Inside a pressure tube of 15 mm bore, flooded with oil at up to 160 bar, the armature of a valve solenoid turns the coil's flux into a push on the spool, up to 10,000 times an hour. Measured from the fixed pole's face, it rests against a 6.5 mm stop at 31.3 mm and moves 3 mm, until a 0.3 mm brass shim on its front meets the pole; flux enters through a steel ring round the tube at 24 to 29 mm. It carries two split guide rings, 4 mm long, 0.5 mm thick and 14.95 mm across, and on its axis a push pin whose 3.02 mm knurled tail reaches 6.7 mm in; the pull is 33 to 78 N, a hand override adds up to 50 N at the rear, and the yearly need is 20,000.

Flux has to cross from tube to armature, so the steel should nearly fill the bore without rubbing on it. At 14.8 mm across it leaves 0.1 mm a side. The guide rings sit in 13.95 mm grooves and stand 0.075 mm proud, so they touch the tube first. They are 17 mm apart on a 28 mm body, which limits tilt.

That length spans from the shim to the rear stop. Shifted, the rear end still lies under 4.3 mm of the 5 mm flux ring.

Oil must pass from one end to the other. Two slots, 2 mm wide and cut to 4.5 mm from the axis, run the full length and pass under the guide rings, which would otherwise almost close the bore. A 3 mm hole, 9 mm deep, takes the pin as a press fit with room beyond its tip.

It is turned from 11SMnPb30, magnetic and quick to cut, and the slots are then milled.

The model, in CadQuery:

```python
"""Armature: z runs from its front, which at rest lies 3.3 mm from the pole's face, to its rear."""

import cadquery as cq

POINT = 0.182  # length of a 140 degree drill point, in diameters
TUBE_BORE = 15
ARMATURE_D, ARMATURE_L, SLOT_W, SLOT_FLOOR = TUBE_BORE - 0.2, 28, 2, 4.5
GUIDE_RING_D = TUBE_BORE - 0.05
GUIDE_RING_T = 0.5
GUIDE_RING_L = 4
RING_GROOVE_D, RING_GROOVE_W, RING_PITCH = GUIDE_RING_D - 2 * GUIDE_RING_T, GUIDE_RING_L + 0.4, 17
RINGS_Z = [(ARMATURE_L + way * RING_PITCH) / 2 for way in (-1, 1)]
PIN_HOLE = 3
PIN_HOLE_DEEP = 9


def drilled(d, depth):
    """A blind hole up from z = 0, ending in the drill's point."""
    return (
        cq.Workplane("XZ")
        .polyline([(0, 0), (d / 2, 0), (d / 2, depth), (0, depth + POINT * d)])
        .close()
        .revolve(360, (0, 0, 0), (0, 1, 0))
    )


def sleeve(outer, inner, length):
    return cq.Workplane("XY").circle(outer / 2).circle(inner / 2).extrude(length)


armature = cq.Workplane("XY").circle(ARMATURE_D / 2).extrude(ARMATURE_L)
for z in RINGS_Z:
    groove = sleeve(TUBE_BORE, RING_GROOVE_D, RING_GROOVE_W)
    armature = armature.cut(groove.translate((0, 0, z - RING_GROOVE_W / 2)))

# oil passes under the guide rings
slots = (
    cq.Workplane("XY")
    .rarray(2 * SLOT_FLOOR + ARMATURE_D, 1, 2, 1)
    .rect(ARMATURE_D, SLOT_W)
    .extrude(ARMATURE_L)
)
armature = armature.cut(slots).cut(drilled(PIN_HOLE, PIN_HOLE_DEEP))

result = armature
```
